One on each side of a crawler's head, this part holds a laser rangefinder that looks at the pipe wall, 16° below level. Datum O lies 7.5 out from the head's upright side face. The sensor's plane goes through O, square to its view; u runs along the pipe, v up the plane.

- Sensor: 35.6 x 11.6 x 6, centred at u 0, v 3.5, front face in the plane; glued in
- Lead: leaves the sensor's back at (0, 3.5), square to the plane, and meets a hole in the head with an 8 x 1.5 O-ring round it
- M2.5 threads in the head at u ±23, v ±11, square to the plane
- A cover plate lies on the plane
- A lamp turns on a pivot 37 ahead of O, with a round hub 19 across

Under water at times, with sewage and knocks. 160 a year.

In effect this is a wedge that turns an upright wall into a face looking 16° down. It is milled from 6061-T6.

The front is 53 x 29, enough for the sensor with two screws beyond each end, and at least 1 mm clear of the lamp's hub. The back is cut at 16°, so the block is about 12 thick at the top and 3.6 at the bottom. It lies flat on the head and closes the O-ring round the lead's hole.

The sensor's pocket is 36 x 12 and 6 deep, which leaves 0.2 a side for glue. About 1 mm of floor is left at its lower edge, its thinnest place. A 5.5 mm hole takes the lead straight back.

Four plain 2.9 mm holes let the cover's screws reach the head, so one set of screws holds cover and housing. The shape is symmetrical along the pipe, so the same part fits both sides.

CAD program (CadQuery, mm):

```python
"""Rangefinder housing."""

import math
import cadquery as cq

CARRIER_Y = 31
RANGE_AT = (53, 38.5, -55.5)
RANGE_TILT = 16
RANGE_SIZE = (53, 29)
RANGE_SCREWS = [(x, y) for x in (-23, 23) for y in (-11, 11)]
CLEAR = {1.6: 1.8, 2: 2.4, 2.5: 2.9, 3: 3.4, 4: 4.5, 5: 5.5, 6: 6.6, 8: 9}


def depth(v):
    tilt = math.radians(RANGE_TILT)
    return -((RANGE_AT[1] - CARRIER_Y) / math.cos(tilt) + v * math.tan(tilt))


below = (
    cq.Workplane("YZ")
    .polyline([(-20, depth(-20)), (20, depth(20)), (20, -30), (-20, -30)])
    .close()
    .extrude(30, both=True)
)

# the sensor's pocket
pocket = cq.Workplane("XY").center(0, 3.5).rect(36, 12).extrude(-6).edges("|Z").fillet(2.5)

housing = (
    cq.Workplane("XY")
    .rect(*RANGE_SIZE)
    .extrude(-20)
    .edges("|Z")
    .fillet(2.5)
    .cut(below)
    .cut(pocket)
    .faces(">Z")
    .workplane(origin=(0, 0, 0))
    .pushPoints([(0, 3.5)])
    .hole(5.5)
    .faces(">Z")
    .workplane(origin=(0, 0, 0))
    .pushPoints(RANGE_SCREWS)
    .hole(CLEAR[2.5])
)

result = housing
```
